This part carries a small robot arm on a bench and brings in its supply. Heights are from the bench. The bench has four M6 threads and, midway between them, two 5 mm dowels, all on a 110 mm circle, on a pad 150 mm square. The base joint's output flange, 72 mm across and 8.5 thick, sits with its underside at 25.5 mm; it has eight M5 threads on a 46 mm circle and a 4 mm dowel at 23 mm radius, and its wires hang down through the middle within 20 mm diameter. A rubber lip on the turning link above runs on a face at 38 mm, at about 79 mm diameter. An M16 × 1.5 panel socket enters from the side, and its wires are fitted from below. Its earth wire ends in a ring under an M3 screw inside the foot. A plate 101 mm across and 2.28 thick, on a 1 mm gasket, closes the foot from below with four M2.5 screws on a 94 mm circle. The joint gives up to 105 N m, in twist or tilt. Splashes must run off. We need 300 a year.

Nearly every face here is round about the joint's axis, so the foot is turned from 6061 bar, then milled and drilled, and painted against splashes. The flange's pocket and web, the lip's face, the dowel holes, the threads and the face under the earth screw must be masked, as paint would spoil the fits and the earth's contact.

The joint flange sits in a 72 mm pocket on a 4.5 mm web, and its eight screws come up from below. A tilt of 105 N m pulls the worst of them with 4 × 105 / (8 × 0.046) = 1.1 kN, well under an M5's preload. Under the web an 88 mm room, its ceiling 21 mm above the bench, takes the wires; a recess at its mouth takes a gasket and a closing plate.

Outside, the foot is 129 mm across and slopes from there to 86 mm at the top, so water runs off. The bench bolts stand in 11 mm counterbores on seats 12 mm up, with their heads below the slope. Closed all round, these counterbores would be cups that hold water nearly 7 mm deep round the heads, so each has a slot 4 mm wide, level with its seat, milled outward through the slope. A flat 55 mm from the axis gives the supply socket a square face, with 11 mm of wall for its thread.

The model, in build123d:

```python
"""Foot."""

import math
from dataclasses import dataclass
from build123d import *

SHOULDER_HEIGHT, UPPER_ARM, FOREARM, WRIST_OFFSET, WRIST_LENGTH = 122, 316, 248, 106, 140
LEAN, DROOP, WRIST_RISE = 38, 30, 12  # upper arm from upright, forearm below level, J5 above level
BARREL = 81  # outside diameter of the large housings
WRIST = 55
GAP = 1
BOND = 0.06
FOOT, FOOT_RIM, FOOT_TOP, FOOT_HEIGHT, RIM_HEIGHT, CONE_START = 129, 125, 86, 38, 12, 14.5
FOOT_BOLTS, FOOT_TURN, J1_FACE = 110, 22.5, 25.5
FOOT_ROOM = 88
FOOT_WEB = 4.5
PLATE = 101
PLATE_SCREWS = 94
GASKET_SEAT = 3.3
SOCKET_FLAT, SOCKET_HEIGHT, SOCKET_ROOM, EARTH_AT = 55, 12.8, 26, (39, 135)
BOLT_DRAIN = 4  # width of the slots that let water out of the bench bolts' counterbores
TURRET_LEG = 50
J4_MOUTH = 42
J5_MOUTH = 76
J6_MOUTH = 49.5


class Large:
    """Cartridge of J1 to J3. z runs from the output face to the board"""
    name, skin, body, nose, bore_to = "Large", BARREL, 74, 9.5, 84
    flange, flange_t, out_circle, out_count, out_screw, dowel, dowel_at = 72, 8.5, 46, 8, 5, 4, 23
    radial_z, radial_count, radial_start, radial_screw = 4.25, 12, 7.5, (3, 10)
    race_bore, race_split, race_from, race_to = 16, 44, 9.5, 21
    gear, pitch, spline_from, spline_to, lip = 70, 50.8, 42.3, 49.8, 3.5
    gear_circle, gear_count, gear_screw, gear_seat, access = 62, 12, (3, 40), 15, 6
    boss, boss_to, cup_circle, cup_count, cup_screw, cup_room = 32, 25.6, 24, 8, (5, 25), 54
    hub, hub_from, tube, tube_bore, shaft_bore, oring = 28, 37.5, 15, 12.5, 16.5, (53, 1)
    seat, bearing, front_bearing, rear_bearing, wall_to = 21, (25, 32, 4), 51.6, 76.7, 55.6
    stator, air_gap, rotor_bore, stack_from, stack, overhang, slots = 60, 43, 33, 58.5, 14, 4, 18
    pilot, plate_hub, plate_from, plate_step, housing_to, plate_to = 71.5, 38, 77.3, 78.8, 78.5, 84
    plate_circle, plate_angles, plate_screw, plate_sink = 66, [22.5 + 45 * k for k in range(8)], (3, 10), 3.2
    brake, brake_to, brake_circle, brake_screw, brake_seat = 46, 94.5, 40, (2.5, 12), 91.5
    ring_from, ring_to, output_ring, motor_ring = 91.5, 96.7, 27.4, 39
    post_circle, post_angles, post_screw, post_stud, board, board_z = 52, (0, 90, 180, 270), 2.5, 5, 68, 99
    lead, lead_hole, brake_lead, motor_wire, brake_wire, thermistor_wire = (26, 20), 5, (26, 160), 62, 34, 60
    plate, seal_seat, bundle, band_z, anchor_tie = 73.8, (2, 1.5), 3.1, 4.25, 13


class Small:
    """Cartridge of J4 to J6, with the same words"""
    name, skin, body, nose, bore_to = "Small", WRIST, 50, 31.5, 64
    flange, flange_t, out_circle, out_count, out_screw, dowel, dowel_at = 50, 5, 37, 4, 4, 4, 16
    radial_z, radial_count, radial_start, radial_screw = 40.5, 8, 0, (2.5, 6)
    race_bore, race_split, race_from, race_to = 11, 32, 8.4, 13
    gear, pitch, spline_from, spline_to, lip = 50, 35.6, 31.5, 37.5, 0
    race, race_spigot, spline_spigot = 50.2, 1.2, 2  # bearing and toothed ring are centred by spigots in the gear housing's bore
    gear_circle, gear_count, gear_screw, gear_seat, access = 44, 8, (3, 35), 8.4, 6.35
    boss, boss_to, cup_circle, cup_count, cup_screw, cup_room = 23, 16.4, 17, 6, (4, 16), 38
    hub, hub_from, tube, tube_bore, shaft_bore, oring = 18, 27.7, 9, 7, 10, (37, 0.6)
    seat, bearing, front_bearing, rear_bearing, wall_to = 13, (15, 21, 4), 38.8, 58.2, 42
    stator, air_gap, rotor_bore, stack_from, stack, overhang, slots = 38, 25, 17, 46, 10, 3.3, 12
    pilot, plate_hub, plate_from, plate_step, housing_to, plate_to = 38 + BOND, 23.6, 60.1, 61, 61, 64
    plate_circle, plate_angles, plate_screw, plate_sink = 42, (0, 75, 180, 285), (2, 8), 0  # uneven: the heads key the cartridge in its link, and leave the standoffs room to turn
    brake, brake_to, brake_circle, brake_screw, brake_seat = 30, 72.7, 26, (2, 10), 70.5
    ring_from, ring_to, output_ring, motor_ring = 70.5, 74.7, 17, 27
    post_circle, post_angles, post_screw, post_stud, board, board_z = 34.4, (90, 210, 330), 2, 3.5, 41, 77
    lead, lead_hole, brake_lead, motor_wire, brake_wire, thermistor_wire = (16.4, 30), 3.5, (17.5, 150), 48, 28, 44
    plate, seal_seat, bundle, band_z, anchor_tie = 45.8, (1.2, 1.2), 2.9, 39.75, 6.5


PITCH = {2: 0.4, 2.5: 0.45, 3: 0.5, 4: 0.7, 5: 0.8, 6: 1, 7: 0.5, 16: 1.5}
CLEAR = {2: 2.4, 2.5: 2.9, 3: 3.4, 4: 4.5, 5: 5.5, 6: 6.6}


def sin(degrees):
    return math.sin(math.radians(degrees))


def cos(degrees):
    return math.cos(math.radians(degrees))


def polar(radius, angle):
    return radius * cos(angle), radius * sin(angle)


def frame(origin, x, z):
    return Location(Plane(origin, x, z))


X, Z = Vector(1, 0, 0), Vector(0, 0, 1)
ALONG_ARM, ALONG_FOREARM, ALONG_J5 = Vector(0, sin(LEAN), cos(LEAN)), Vector(0, -cos(DROOP), -sin(DROOP)), Vector(0, -cos(WRIST_RISE), sin(WRIST_RISE))
SHOULDER = Z * SHOULDER_HEIGHT
ELBOW = SHOULDER + ALONG_ARM * UPPER_ARM
WRIST_ROOT = ELBOW + ALONG_FOREARM * FOREARM
WRIST_CORNER = WRIST_ROOT - X * WRIST_OFFSET
HAND = WRIST_CORNER + ALONG_J5 * WRIST_LENGTH
J2_FACE, J6_FACE = TURRET_LEG - Large.flange_t, J6_MOUTH + Small.nose
J1 = frame(Z * J1_FACE, X, Z)
J2 = frame(SHOULDER - X * J2_FACE, ALONG_ARM, -X)
J3 = frame(ELBOW - X * J2_FACE, -ALONG_ARM, -X)
J4 = frame(WRIST_ROOT - X * (J4_MOUTH + GAP - Small.nose), ALONG_FOREARM, -X) * Rot(0, 0, 90)
J5 = frame(WRIST_CORNER + ALONG_J5 * (J5_MOUTH + Small.nose), X, -ALONG_J5) * Rot(0, 0, 90)
J6 = frame(HAND - X * J6_FACE, -ALONG_J5, X)
Large.joints, Small.joints = (J1, J2, J3), (J4, J5, J6)
AT_FOOT = Rot(0, 0, FOOT_TURN)
FLIP = Rot(180, 0, 0)


def seen(link, joint):
    """A cartridge's frame in a link's own coordinates."""
    return link.inverse() * joint


def circle(diameter, count, z, start=0, below=False):
    """Places on a bolt circle, entered from above or from below."""
    return [Pos(*polar(diameter / 2, start + 360 * k / count), z) * (FLIP if below else Pos()) for k in range(count)]


def radial(radius, z, angle):
    return Rot(0, 0, angle) * Pos(radius, 0, z) * Rot(0, 90, 0)


@dataclass
class Holes:
    """Like holes that run down from their places: plain, reamed or tapped, with a counterbore (diameter, depth) or a countersink."""
    places: list
    d: float
    depth: float
    thread: float = 0
    blind: bool = False
    ream: bool = False
    bore: tuple = ()
    sink: float = 0
    tip: float = 0

    def tool(self):
        end, r = -self.depth - (0 if self.blind else 0.3), self.d / 2
        top = [(self.bore[0] / 2, 0), (self.bore[0] / 2, -self.bore[1]), (r, -self.bore[1])] if self.bore else [(self.sink / 2, 0), (r, r - self.sink / 2)] if self.sink else [(r, 0)]
        core = (self.d - PITCH[self.d]) / 2 if self.thread else r
        low = [(r, -self.thread), (core, -self.thread), (core, end)] if self.thread and self.blind else [(r, end)]
        return Solid.revolve(half_section([(0, 0.3), (top[0][0], 0.3), *top[not self.sink:], *low, (0, end - self.tip)]), 360, Axis.Z)


def tapped(places, d, length, blind=True):
    """Threads for screws that go in by length, or right through a wall that thick."""
    return Holes(places, d, round(length + 3.6 * PITCH[d], 1), round(length + 1.7 * PITCH[d], 1), True) if blind else Holes(places, d, length, length)


def drill(patterns):
    for holes in patterns:
        add([place * holes.tool() for place in holes.places], mode=Mode.SUBTRACT)


def chamfered(points):
    """Corners (r, z); a third number is the chamfer there."""
    out = []
    for before, here, after in zip(points[-1:] + points[:-1], points, points[1:] + points[:1]):
        for other in (before, after) if len(here) > 2 else ():
            share = here[2] / math.dist(here[:2], other[:2])
            out.append((here[0] + (other[0] - here[0]) * share, here[1] + (other[1] - here[1]) * share))
        if len(here) == 2:
            out.append(here)
    return out


def half_section(points):
    return Face(Wire.make_polygon([(r, 0, z) for r, z in chamfered(points)]))


def output_places(j, z):
    return circle(j.out_circle, j.out_count, z, 180 / j.out_count, True)


def foot_profile():
    seat, floor = J1_FACE + Large.flange_t, J1_FACE - FOOT_WEB
    return [(PLATE / 2 + 0.3, 0), (FOOT_RIM / 2, 0, 0.5), (FOOT_RIM / 2, RIM_HEIGHT), (FOOT / 2, RIM_HEIGHT, 0.8), (FOOT / 2, CONE_START), (FOOT_TOP / 2, FOOT_HEIGHT),
            (Large.flange / 2 + 0.5, FOOT_HEIGHT, 0.3), (Large.flange / 2 + 0.5, seat), (Large.flange / 2, seat - 0.5), (Large.flange / 2, J1_FACE), (12, J1_FACE), (12, floor, 1),
            (FOOT_ROOM / 2, floor), (FOOT_ROOM / 2, GASKET_SEAT), (PLATE / 2 + 0.3, GASKET_SEAT)]


def foot_holes():
    joint, floor = seen(AT_FOOT, J1), J1_FACE - FOOT_WEB
    return [Holes(circle(FOOT_BOLTS, 4, 32, 45 - FOOT_TURN), CLEAR[6], 32, bore=(11, 32 - RIM_HEIGHT)),
            *web_holes(Large, joint, FOOT_WEB),
            Holes(circle(FOOT_BOLTS, 2, 0, 90 - FOOT_TURN, True), 5, 8, blind=True, ream=True),
            tapped(circle(PLATE_SCREWS, 4, GASKET_SEAT, 45, True), 2.5, 5),
            tapped([Pos(*polar(*EARTH_AT), floor) * FLIP], 3, 5.2),
            tapped([radial(SOCKET_FLAT, SOCKET_HEIGHT, 0)], 16, SOCKET_FLAT - FOOT_ROOM / 2 + 1, False)]  # M16 x 1.5 of an M16 circular socket


def web_holes(j, joint, web):
    """Screw and dowel holes in the web that an output flange sits on."""
    return [Holes([joint * place * FLIP for place in output_places(j, 0)], j.out_screw + 0.3, web),
            Holes([joint * Pos(j.dowel_at, 0)], j.dowel + 0.03, web, ream=True)]


with BuildPart() as foot:
    revolve(half_section(foot_profile()), Axis.Z)
    with Locations((SOCKET_FLAT, 0, 0)):
        Box(20, SOCKET_ROOM, FOOT_HEIGHT, align=(Align.MIN, Align.CENTER, Align.MIN), mode=Mode.SUBTRACT)
    with Locations((0, 0, RIM_HEIGHT)), PolarLocations(FOOT_BOLTS / 2, 4, 45 - FOOT_TURN):
        Box(20, BOLT_DRAIN, FOOT_HEIGHT, align=(Align.MIN, Align.CENTER, Align.MIN), mode=Mode.SUBTRACT)
    drill(foot_holes())

result = foot.part
```
